The plate shuts a 40 mm vacuum port by pressing on a flat metal ring round it, 40 to 61 mm in diameter. Call the plate's sealing plane z = 0, with z positive away from the port.

- Seal to 1e-9 mbar l/s for 2 million cycles; the seal must stay on the plate when it lifts.
- Stem: M6 stud with a 17.5 mm collar that bears at z = 3. Thread reaches z = −4.5 and a plain 4.7 mm pilot z = −7. Tightened with 3 N m, reached only from the port side.
- Bellows: 42 mm outside, 31 mm inside, three 0.1 mm plies, ending at z = 6; to be joined gas-tight from outside. Its inside is at atmosphere.
- A 29 mm spring seat inside the bellows comes down to z = 3.5.
- The plate passes a 54 mm opening on assembly.
- Closing load up to 800 N; gas from vacuum to 5 bar absolute; bake-out 150 °C; no trapped gas.
- 3,000 a year.

The plate is a wall between vacuum and air, and it is welded to a thin bellows, so it is 316L turned from bar.

It is 51 mm across, which passes the 54 mm opening. An FKM ring of 40.87 × 3.53 mm sits in a dovetail whose rounded mouth is about 3.3 mm wide, narrower than the cord, so the ring stays in when the plate lifts. The groove is 2.8 mm deep, so metal contact ends the squeeze at 21%. Two 0.8 mm holes bleed the groove's corners. The groove and seat face are turned together, which keeps the lay circular.

A pocket of 31 mm leaves a 3 mm floor for the stem's collar and clears the spring seat. The M6 thread would break through that floor, so a 12 mm nose on the port side takes it blind, with 1.5 mm of metal at the end. That metal is left only if the 5 mm tapping hole ends flat at z = −8, as drawn: a 118° drill point is 1.5 mm long and would come out into the vacuum. So the drill's tip must stop at z = −8, and an end mill then squares the bottom. The nose has flats 10 mm apart for a spanner.

At the back a groove frees a lip 0.5 mm thick and 42 mm across. It heats up with the bellows' thin edge during welding.

The model, in FreeCAD:

```python
"""Valve plate."""

import math

import FreeCAD as App
import Part
from FreeCAD import Vector

M6 = (6, 1)
TAP_ROOM = 2  # pitches drilled beyond a blind thread
EDGE = 0.3  # edge break
PLATE_D, PLATE_T, PLATE_FLOOR = 51, 6, 3  # the springs stand in a pocket in its back
PLATE_SEAL = (40.87, 3.53)  # AS568-223
GROOVE_MOUTH, GROOVE_DEPTH, GROOVE_ANGLE = 3, 2.8, 66  # standard dovetail for the 3.53 cord
GROOVE_LIP_R, GROOVE_FOOT_R = 0.25, 0.8
BLEED_D, BLEED_OFF = 0.8, 2.4  # a hole into each corner of the dovetail, so that it traps no gas
NOSE_D, NOSE_H, NOSE_FLATS, NOSE_FLATS_L, PLATE_TAP = 12, 9.5, 10, 7, 9  # takes the blind thread and a spanner
BELLOWS_D, BELLOWS_BORE = 42, 31  # 5 bar absolute lifts it with 418 N
LIP_T, LIP_GAP, LIP_ROOT_D = 0.5, 1.2, 39  # a weld lip as wide as the bellows, set free by a groove
PLATE_RIM = PLATE_T - LIP_T - LIP_GAP
UP = Vector(0, 0, 1)


def section(points):
    """Half section of a round piece from (r, z) points."""
    corners = [Vector(r, 0, z) for r, z in points]
    return Part.Face(Part.makePolygon(corners + corners[:1]))


def revolve(face):
    return face.revolve(Vector(0, 0, 0), UP, 360)


def rod(d, start, end, x=0, y=0):
    return Part.makeCylinder(d / 2, end - start, Vector(x, y, start))


def groove(d, start, width):
    """Half section of an outside groove down to diameter d."""
    return section([(d / 2, start), (d, start), (d, start + width), (d / 2, start + width)])


def circles(part, *diameters):
    return [
        edge
        for edge in part.Edges
        if isinstance(edge.Curve, Part.Circle)
        and any(math.isclose(2 * edge.Curve.Radius, d, abs_tol=1e-5) for d in diameters)
    ]


def flats(across, start, length):
    side = Part.makeBox(across, 2 * across, length, Vector(across / 2, -across, start))
    return [side, side.rotated(Vector(0, 0, 0), UP, 180)]


def tapped(z, thread, depth):
    d, pitch = thread
    return [rod(d, z - depth, z), rod(d - pitch, z - depth - TAP_ROOM * pitch, z)]


PLATE_FRONT = [(NOSE_D / 2 - EDGE, -NOSE_H), (NOSE_D / 2, EDGE - NOSE_H), (NOSE_D / 2, 0), (PLATE_D / 2 - EDGE, 0), (PLATE_D / 2, EDGE)]
PLATE_REAR = [(BELLOWS_D / 2, PLATE_T), (BELLOWS_D / 2, PLATE_RIM), (PLATE_D / 2 - EDGE, PLATE_RIM), (PLATE_D / 2, PLATE_RIM - EDGE)]
GROOVE_R = sum(PLATE_SEAL) / 2
BLEEDS = [(GROOVE_R + BLEED_OFF, 0), (BLEED_OFF - GROOVE_R, 0)]
BLEED_DEPTH = GROOVE_DEPTH - GROOVE_FOOT_R

mouth = GROOVE_MOUTH / 2
foot = mouth + GROOVE_DEPTH / math.tan(math.radians(GROOVE_ANGLE))
lips = [(GROOVE_R - mouth, 0), (GROOVE_R + mouth, 0)]
feet = [(GROOVE_R + foot, GROOVE_DEPTH), (GROOVE_R - foot, GROOVE_DEPTH)]

plate = revolve(section([(0, -NOSE_H), *PLATE_FRONT, *PLATE_REAR[::-1], (0, PLATE_T)]))
plate = plate.cut(revolve(groove(LIP_ROOT_D, PLATE_RIM, LIP_GAP)))
plate = plate.cut(rod(BELLOWS_BORE, PLATE_FLOOR, PLATE_T))

dovetail = revolve(section(lips + feet))
dovetail = dovetail.makeFillet(GROOVE_FOOT_R, circles(dovetail, *(2 * r for r, _ in feet)))
plate = plate.cut(dovetail).removeSplitter()
plate = plate.makeFillet(GROOVE_LIP_R, circles(plate, *(2 * r for r, _ in lips)))

for x, y in BLEEDS:
    plate = plate.cut(rod(BLEED_D, 0, BLEED_DEPTH, x, y))
for tool in flats(NOSE_FLATS, -NOSE_H, NOSE_FLATS_L) + tapped(PLATE_FLOOR, M6, PLATE_TAP):
    plate = plate.cut(tool)

result = plate.removeSplitter()
Part.show(result)
```
